- Locks a folding drone arm open, by hand, without play. Folded, it waits on the arm tube.
- Datum: hinge pin's plane; x outward along the arm.
- The open hinge is a barrel in two lengthwise halves, 36 mm across at x = 10 and narrowing 1 in 12 to x = 45. A shoulder stands at x = 10.
- One half carries an M33 x 2 outside thread from x = 49 to 59. Beyond it is the 30 mm arm tube. The other half ends at x = 46.
- A separate hand grip with a 39.8 mm bore goes on from the tube's end, over x = 25 to 67. Its lip retains an O-ring of 2 mm cord, which drags on the tube at the sleeve's outer end.
- Worst load: 135 N upward at x = 426.
- The diameters of all the cones and flats may add up to 0.15 mm of scatter; wear comes on top.
- Dust, rain, frost. 480 a year.

Play is the enemy here, so the sleeve wedges instead of merely covering the joint. Its bore has the barrel's own 1 in 12 taper over 29 mm, and its thread draws it on until both halves are tight. So shallow a cone holds itself.

The nose stands at x = 14, 4 mm off the shoulder. Those 4 mm take up 0.33 mm on the diameter, twice the scatter, and the gap shows what is left.

I turn it from 7075 and hard anodise it against wear. Cone and thread are cut in one chucking so that they run true. If the sleeve alone carried the bending, its thin nose would see 56 N m and about 26 MPa.

The cone ends at 33.2 mm, where the M33 thread still passes. The outer end clears the tube by 0.25 mm a side and has a recess that leaves the 2 mm O-ring only 1.7 mm of height, which squeezes it. Outside, 39.5 mm suits the grip, which stops against a 1 mm step.

The part in build123d (millimetres):

```python
"""Lock sleeve."""

from functools import cache
from build123d import *

TUBE_D = 30
BARREL_D = 36
BARREL_X = 10
LOCK_TAPER = 12  # barrel and sleeve narrow 1 in 12 and lock themselves
TONGUE_L = 46
BARREL_L = 59
LOCK_D = 33
LOCK_PITCH = 2
SLEEVE_L = 53
SLEEVE_NOSE_D = 39.5
SLEEVE_RESERVE = 4
SLEEVE_X = BARREL_X + SLEEVE_RESERVE
ORING_GROOVE = (2.5, 1.7)  # width and depth for a 2 mm cord


def turned(profile, axis=Axis.Z, mode=Mode.ADD):
    """Revolves (radius, length) points about Z or X."""
    with BuildSketch(Plane.XZ, mode=Mode.PRIVATE) as section:
        Polygon(*[p if axis == Axis.Z else p[::-1] for p in profile], align=None)
    revolve(section.sketch, axis, mode=mode)


def cone(x):
    """A point of the lock's cone."""
    return (BARREL_D - (x - BARREL_X) / LOCK_TAPER) / 2, x


SLEEVE_LIP = BARREL_L + SLEEVE_RESERVE + 0.5 - SLEEVE_X  # the nose would touch before the lip
SLEEVE_THREAD = (TONGUE_L + SLEEVE_RESERVE - SLEEVE_X, SLEEVE_LIP - 1.5 * LOCK_PITCH)
THROAT_D = LOCK_D + 0.2  # the cone ends where the thread's crests still pass
THROAT_Z = BARREL_X + (BARREL_D - THROAT_D) * LOCK_TAPER - SLEEVE_X
GRIP_Z = 11
SLEEVE_OUT = [(SLEEVE_NOSE_D / 2, 0), (SLEEVE_NOSE_D / 2 + 1, GRIP_Z), (SLEEVE_NOSE_D / 2, GRIP_Z), (SLEEVE_NOSE_D / 2, SLEEVE_L - 0.4), (SLEEVE_NOSE_D / 2 - 0.4, SLEEVE_L)]
SLEEVE_CONE = [(cone(SLEEVE_X)[0] + 0.5, 0), *[(cone(SLEEVE_X + z)[0], z) for z in (0.8, THROAT_Z)], (THROAT_D / 2, SLEEVE_THREAD[0])]
LIP_R, GLAND_R, GLAND_Z = TUBE_D / 2 + 0.25, TUBE_D / 2 + ORING_GROOVE[1], SLEEVE_L - ORING_GROOVE[0]
SLEEVE_GLAND = [(LIP_R, GLAND_Z), (GLAND_R, GLAND_Z), (GLAND_R, SLEEVE_L - 0.3), (GLAND_R + 0.3, SLEEVE_L)]
SLEEVE_RELIEF_R = LOCK_D / 2 + 0.3
SLEEVE_IN = [*SLEEVE_CONE, *[(LOCK_D / 2, z) for z in SLEEVE_THREAD], (SLEEVE_RELIEF_R, SLEEVE_THREAD[1]), (SLEEVE_RELIEF_R, SLEEVE_LIP), (LIP_R, SLEEVE_LIP), *SLEEVE_GLAND]


@cache
def make_lock_sleeve():
    """Its thread draws its cone over both halves of the barrel. An O-ring drags on the tube, whether it is tight or not.
    Origin at the nose, which stands at x = 14 when locked; z runs outward along the arm."""
    with BuildPart() as part:
        turned(SLEEVE_OUT + SLEEVE_IN[::-1])
    return part.part


result = make_lock_sleeve()
```
